- Two of these, 116 apart, carry a robot's 4 kg head and nod with it, 15° up and 10° down. Coordinates are (y, z) from the nod axis, y to the back.
- Axis: a 15 mm shaft. One arm is gripped between clutch discs 36 across, the other sits on a pin's seat 8 long and must turn that pin.
- Below the axis the arm moves in a 62 mm round opening of the neck, which is a hollow ball of 72 mm inner radius about the middle of the axis. Beside the arms the ball's rim lies 10 below the axis.
- Screen plate: leans back 27°, with M3 screws entering at (−97, 63), (−81, 94) and (−66, 125).
- Four pillars with M4 studs reach out to the ears from (±11, 32) and (±11, 122).
- Two 12 mm stop bars join the arms with M5 screws at (−35, 21) and (33, 24), and strike the fixed fork 30 above the axis.
- A 100 N shove comes at the crown, 260 up.
- 300 a year.

All interfaces lie in one plane or on its edge, so a flat plate can hold them: 6061-T6, laser-cut, then reamed and tapped. One shape serves left and right.

It is 8 thick to fill the pin's seat, which also leaves 2.5 mm either side of the M3 threads that enter its edge, 11 deep. That edge leans 27° and carries the screen plate directly.

Round the axis the plate reaches at least 19 every way, enough for the 36 mm discs, and its rounded lower corners stay inside the neck's opening. Its sloping front edge leaves that circle, but clears the ball's rim by 1 mm at the lower stop. An M4 set screw from the back holds the pin; in the clutched arm its hole stays empty.

The shove gives 26 N·m, or 870 N at the stop bars. Each arm takes half, 435 / (5 × 8) = 11 MPa on the screw's hole. The plate is solid there, and only above it does a window save weight.

The model, in OpenSCAD:

```openscad
// Head arm, lying flat: from the nod axis x runs to the robot's back and y up; z runs through the thickness.

$fn = 96;

FRONT = -1;
REAR = 1;
CLEAR_M5 = 5.5;  // clearance hole, ISO 273 medium
NOD_RANGE = [-15, 10];
OVERRUN = 1;
SCREEN_LEAN = 27;
SCREEN_Y = -88;  // face of the glass
SCREEN_Z = 1314;
NOD_Z = 1200;
GEAR_W = 8;
NOD_BEARING = [15, 24, 5];
CHEEK_W = 44;
HEAD_ARM_T = GEAR_W;
HEAD_ARM_R = 19;
STOP_BAR_D = 12;
STOP_BAR_RISE = 30;  // the bars meet the cheeks so far above the nod axis
DISPLAY_T = 12;
SCREEN_PLATE_T = 3;
SCREEN_ARM_SCREWS = [-50, -15, 20];
STRUTS = [for (y = [-11, 11], z = [1232, 1322]) [y, z]];  // from the head arms to the ears
FILLET_R = 4;
eps = 0.01;

// A point on the back of the screen plate, as [y, z] from the nod axis.
function behind_screen(rise, depth = 0) =
    [SCREEN_Y, SCREEN_Z - NOD_Z]
    + rise * [sin(SCREEN_LEAN), cos(SCREEN_LEAN)]
    + (DISPLAY_T + SCREEN_PLATE_T + depth) * [cos(SCREEN_LEAN), -sin(SCREEN_LEAN)];

module through_hole(d) {
    translate([0, 0, -eps])
        cylinder(d = d, h = HEAD_ARM_T + 2 * eps);
}

module head_arm_outline() {
    low = SCREEN_ARM_SCREWS[0] - 9;
    high = SCREEN_ARM_SCREWS[2] + 9;

    // round the outer and inner corners alike
    offset(r = FILLET_R) offset(r = -2 * FILLET_R) offset(delta = FILLET_R)
        difference() {
            polygon([
                behind_screen(high), behind_screen(low), behind_screen(low, 20),
                [-HEAD_ARM_R, -HEAD_ARM_R], [HEAD_ARM_R, -HEAD_ARM_R], [HEAD_ARM_R, 8],
                [44, 14], [44, 32], [20, 48], [20, 132], behind_screen(high, 20)
            ]);
            polygon([
                behind_screen(high - 20, 22), behind_screen(low + 14, 22),
                [-40, 42], [8, 42], [8, 112]
            ]);
        }
}

module head_arm_taps() {
    for (rise = SCREEN_ARM_SCREWS)
        translate([each behind_screen(rise), HEAD_ARM_T / 2])
            rotate([0, 90, -SCREEN_LEAN])
                translate([0, 0, -eps])
                    cylinder(d = 3, h = 11 + eps);
}

module stop_bar_holes() {
    for (bar = [[FRONT, NOD_RANGE[0]], [REAR, NOD_RANGE[1]]]) {
        face = bar[0];
        end = bar[1];
        rotate(-end - face * OVERRUN)
            translate([face * (CHEEK_W + STOP_BAR_D) / 2, STOP_BAR_RISE, 0])
                through_hole(CLEAR_M5);
    }
}

difference() {
    linear_extrude(HEAD_ARM_T) head_arm_outline();

    through_hole(NOD_BEARING[0] + 0.1);
    stop_bar_holes();
    for (p = STRUTS)
        translate([p[0], p[1] - NOD_Z, 0])
            through_hole(4);
    head_arm_taps();

    // from the nod bearing out through the edge
    translate([0, 0, HEAD_ARM_T / 2])
        rotate([0, 90, 0])
            cylinder(d = 4, h = HEAD_ARM_R + eps);
}
```
